A robot arm's base has a window in its rear through which all cables and air lines enter. This part closes it and carries the sockets.

- Window 72 wide x 92 high; four M4 threads at (±41, ±42) mm from its centre, in a flat rim 92.4 x 111.4.
- Two round sockets: M20 thread, flange Ø26, nut 24 across flats.
- One 15-pole D-sub, mounted from outside: cut-out 30.5 x 13, flange 39.1 x 12.5, M3 screws 33.3 apart.
- One RJ45 coupler: cut-out 16.5 x 14, flange 30 x 17, M3 screws 24 apart.
- Air unions: one M10 and two M12.
- Two separate M4 earth studs, pressed in.
- All bodies behind the plate must pass the window.
- Plugs are pushed and pulled by hand; dry indoor use.
- 3,000 a year.

Everything behind the plate has to fit within 72 x 92 mm, so I arrange it in rows: earth studs on top, D-sub and RJ45 side by side, the two round sockets, then the air unions. The flanges of D-sub and RJ45 stay 3.4 mm apart, and those of the round sockets 12 mm.

The plate is 92 x 110 mm, laser-cut from 3 mm DC01 steel and zinc plated. The laser cuts every opening but the tapped holes in one go, including the D shape.

The D-sub's outer screw stands 33.65 mm from the middle. A nut 5.5 mm across flats would reach to 36.4 mm and foul the window's edge at 36. I therefore tap the M3 holes in the plate itself; 3 mm gives six threads. The RJ45's screws are tapped in the same way. The studs press into Ø4 holes, one for the supply's earth and one for the outgoing one.

The part in build123d (millimetres):

```python
"""Connector plate."""

import math
from build123d import *

PITCH = {3: 0.5, 4: 0.7, 5: 0.8, 6: 1, 8: 1.25, 10: 1.5, 12: 1.5}
CORE = {3: 2.5, 4: 3.3, 5: 4.2, 6: 5, 8: 6.8, 10: 8.5, 12: 10.5}
CLEAR = {3: 3.4, 4: 4.5, 5: 5.5, 6: 6.6}
STUD_D = 4
SHEET = 3
PORT_W = 72
PORT_H = 92
PORT_RIM = 10
DOWN = (Align.CENTER, Align.CENTER, Align.MAX)


def tan(degrees):
    return math.tan(math.radians(degrees))


def at(points, z):
    return [(x, y, z) for x, y in points]


PORT_SCREWS = [(x * (PORT_W + PORT_RIM) / 2, y * (PORT_H / 2 - 4)) for x in (1, -1) for y in (1, -1)]
PORT_AT = dict(dsub=(-17, 22), rj45=(21, 22), air4=(0, -34), air6=[(-23, -34), (23, -34)], round=[(-19, -5), (19, -5)], earth={(-8, 38): 180, (8, 38): 0})
DSUB_CUT = (30.5, 13, 2.1)
DSUB_SCREWS = 33.3
RJ45_CUT, RJ45_SCREWS = (16.5, 14), 24  # RJ45 panel coupler
AIR = {4: (10, 12), 6: (12, 14)}  # bulkhead unions by tube: thread, hexagon
SOCKET_THREAD = 20


def tapped(d, depth, through=False):
    """A tapped hole at each current location, with the drill three pitches deeper."""
    Cylinder(d / 2, depth, align=DOWN, mode=Mode.SUBTRACT)
    if not through:
        Cylinder(CORE[d] / 2, depth + 3 * PITCH[d], align=DOWN, mode=Mode.SUBTRACT)


def holes(points, d):
    with Locations(*points):
        Circle(d / 2, mode=Mode.SUBTRACT)


def shifted(points, x, y=0):
    return [(u + x, v + y) for u, v in points]


def d_shape(width, height, r):
    """A D-sub's outline, with flanks at 10 degrees; width is taken over its corners."""
    with BuildSketch() as outline:
        Trapezoid(width + 2 * r * (1 / tan(40) - 1), height, 80)
        fillet(outline.vertices(), r)
    return outline.sketch


def socket_cutouts(place):
    add(Pos(*place["dsub"]) * d_shape(*DSUB_CUT), mode=Mode.SUBTRACT)
    with Locations(place["rj45"]):
        RectangleRounded(*RJ45_CUT, 1, mode=Mode.SUBTRACT)
    holes([place["air4"]], AIR[4][0] + 0.3)
    holes(place["air6"], AIR[6][0] + 0.3)
    holes(place["earth"], STUD_D)


def socket_screws(place, name):
    half = {"dsub": DSUB_SCREWS, "rj45": RJ45_SCREWS}[name] / 2
    return shifted([(-half, 0), (half, 0)], *place[name])


def socket_taps(place):
    return socket_screws(place, "dsub") + socket_screws(place, "rj45")


def connector_plate_sketch():
    with BuildSketch() as sheet:
        RectangleRounded(PORT_W + 2 * PORT_RIM, PORT_H + 2 * PORT_RIM - 2, 4)
        holes(PORT_SCREWS, CLEAR[4])
        holes(PORT_AT["round"], SOCKET_THREAD + 0.3)
        socket_cutouts(PORT_AT)
    return sheet.sketch


sketch = connector_plate_sketch()
thick = SHEET
taps = [(3, socket_taps(PORT_AT))]

with BuildPart() as piece:
    extrude(sketch, amount=thick, dir=(0, 0, 1))
    for d, points in taps:
        with Locations(*at(points, thick)):
            tapped(d, thick, through=True)

result = piece.part
```
